A sheet skirt hides the mechanism on each side of a table's leg section. Its upper edge is held elsewhere; this bracket steadies the lower part, which hangs free. Datum: the skirt's inner face, and the flat seat under the pad to which the bracket is fixed.

1. The seat has one M6 screw, pointing up, 38.5 mm in from the skirt's face. The seat is 20 mm wide, from 28.5 to 48.5 mm in.
2. The skirt has a 4.5 mm hole, 212 mm below the seat, for an M4 screw put in from outside.
3. A carriage rail runs 73 mm in from the skirt's face; stay clear of it.
4. A knee may push the skirt's lower tip inward with 100 N. With the leverage of the skirt, 120 N reaches the bracket at its M4 screw.
5. One pattern must serve both sides of the table.
6. Yearly need: 120, painted white.

The bracket is an angle: a short leg under the seat, and a long leg down behind the skirt. It is symmetrical about its own middle, so the same piece fits left and right.

The knee's push makes 120 N × 212 mm = 25 Nm. The weakest place is the 6.6 mm screw hole in the short leg. With a strip of 25 × 6 mm, (25 − 6.6) × 6² / 6 = 110 mm³ remain there, and the stress is about 230 MPa. S235 would be at its yield point; S355 leaves a factor of 1.5.

The strip is laser cut and bent once, at an inside radius of 10 mm. The short leg ends 51.5 mm in, well clear of the rail, and runs 13 mm past the screw, beyond the seat's inner edge, so that it props itself against that edge, 10 mm from the screw, when pushed.

The lower hole is tapped M4 in the 6 mm steel, so nobody has to hold a nut behind the skirt.

The part in CadQuery (millimetres):

```python
"""Skirt stay."""

import cadquery as cq

SKIRT_T = 1.5
CLEAR = {3: 3.4, 4: 4.5, 5: 5.5, 6: 6.6, 8: 9, 10: 11, 14: 15.5}  # clearance holes
PAD_Z = 845  # underside of the three main pads
COVER_Y = 295
SKIRT_STAY_Z = 629
STAY = (25, 6, 10, 242)
BELT_T = 2
CLAMP = (80, 20, 2)
CLAMP_Y = 255

SKIRT_STAY_TOP = PAD_Z - BELT_T - CLAMP[2]


def skirt_bracket(section, drop, d, screw_ys):
    """An angle under the leg pad: its upright leg lies behind the skirt, at y = 0."""
    (width, t, r, end), inside = section, COVER_Y - SKIRT_T
    return (
        cq.Workplane("YZ")
        .moveTo(end - inside, 0)
        .lineTo(-r - t, 0)
        .tangentArcPoint((0, -r - t), relative=False)
        .lineTo(0, -drop - 10)
        .lineTo(-t, -drop - 10)
        .lineTo(-t, -r - t)
        .tangentArcPoint((-r - t, -t), relative=False)
        .lineTo(end - inside, -t)
        .close()
        .extrude(width / 2, both=True)
        .copyWorkplane(cq.Workplane("XY"))
        .pushPoints([(0, y - inside) for y in screw_ys])
        .hole(d)
        .copyWorkplane(cq.Workplane("ZX", origin=(0, 0, -drop)))
        .hole(4)
    )


def make_skirt_stay():
    return skirt_bracket(STAY, SKIRT_STAY_TOP - SKIRT_STAY_Z, CLEAR[6], [CLAMP_Y])


result = make_skirt_stay()
```
